- Stands on the barrel of a water cannon and carries its aiming camera. Datum: the pipe's axis, and the rear end of its straight part.
- Pipe: 76 mm outside, straight for 41 mm.
- A lower clamp half grips the pipe from beneath. Its two 6.6 mm holes lie 92 mm apart across the pipe.
- The camera's bracket has a flat floor with two 6.6 mm holes, 36 mm apart across the pipe. The point midway between them is 82.6 mm above the axis and 25.7 mm from the datum end. The floor dips 5° toward the nozzle.
- The camera unit weighs 3 kg, centred 125 mm above that floor. Jolts reach 3 g.
- Spray, outdoors. The pipe must not be drilled or welded.
- 60 a year.

Clamping keeps the pipe whole and lets the camera be turned straight. The post is the upper clamp half and the stand in one piece, milled from 6061 plate.

It is 20 mm thick along the pipe, half of the straight length. Its foot is 106 mm wide for the clamp's screws and narrows to 70 mm under the bracket. It ends 1 mm above the pipe's axis, so the halves can't meet before they grip.

The head is faced at 5°, so the bracket sits flat without a wedge. Both pairs of M6 threads are in the post, so no nuts are needed.

A 3 g jolt tips the camera with 3 × 29.4 × 0.125 = 11 N·m. The upper screws stand 7.7 mm from the rear edge, so they share 1.4 kN, which is light for two M6.

CAD program (CadQuery, mm):

```python
"""Camera post. z runs along the pipe's axis toward the nozzle, and x is up; the rear end of the pipe's straight part is at z = 76."""

import math
import cadquery as cq

PIPE_D = 76
CLAMP_S = 94
CLAMP_T = 20
CLAMP_BOLTS = 92
CAMERA_AT, CAMERA_DIP = (20, 158), 5  # the housing's rear lower edge: along the jet, above it
BOX_X = 92
BOX = (80, 90, 68)
POST_SCREWS = 36


def drill(d, depth, at, on):
    """Blind holes down from a face, each with its drill point."""
    bit = (
        cq.Workplane("XZ")
        .polyline([(0, 0), (d / 2, 0), (d / 2, -depth), (0, -depth - 0.3 * d)])
        .close()
        .revolve(360, (0, 0, 0), (0, 1, 0))
        .val()
    )
    return cq.Workplane(on).pushPoints(at).eachpoint(lambda loc: bit.moved(loc), True)


ON_BARREL = cq.Location((CAMERA_AT[0], 0, CAMERA_AT[1]), (0, 1, 0), CAMERA_DIP)
POST_TOP = (ON_BARREL * cq.Location((BOX_X - 4, 0, -BOX[2]))).toTuple()[0]

half, head = CLAMP_BOLTS / 2 + 7, round(POST_TOP[2] + 2)
dip = math.radians(CAMERA_DIP)
top = cq.Plane(
    origin=(POST_TOP[2], 0, POST_TOP[0]),
    xDir=(-math.sin(dip), 0, math.cos(dip)),
    normal=(math.cos(dip), 0, math.sin(dip)),
)
foot = cq.Plane(origin=(1, 0, CLAMP_S + CLAMP_T / 2), xDir=(0, 0, 1), normal=(-1, 0, 0))

post = (
    cq.Workplane("XY", origin=(0, 0, CLAMP_S))
    .polyline([(1, -half), (30, -half), (head, -34), (head, 34), (30, half), (1, half)])
    .close()
    .extrude(CLAMP_T)
    .cut(cq.Workplane("XY", origin=(0, 0, CLAMP_S)).circle(PIPE_D / 2).extrude(CLAMP_T))
    .cut(cq.Workplane(top).rect(100, 100).extrude(20))
    .cut(drill(6, 18, [(0, POST_SCREWS / 2), (0, -POST_SCREWS / 2)], top))
    .cut(drill(6, 21, [(0, CLAMP_BOLTS / 2), (0, -CLAMP_BOLTS / 2)], foot))
)

result = post
```
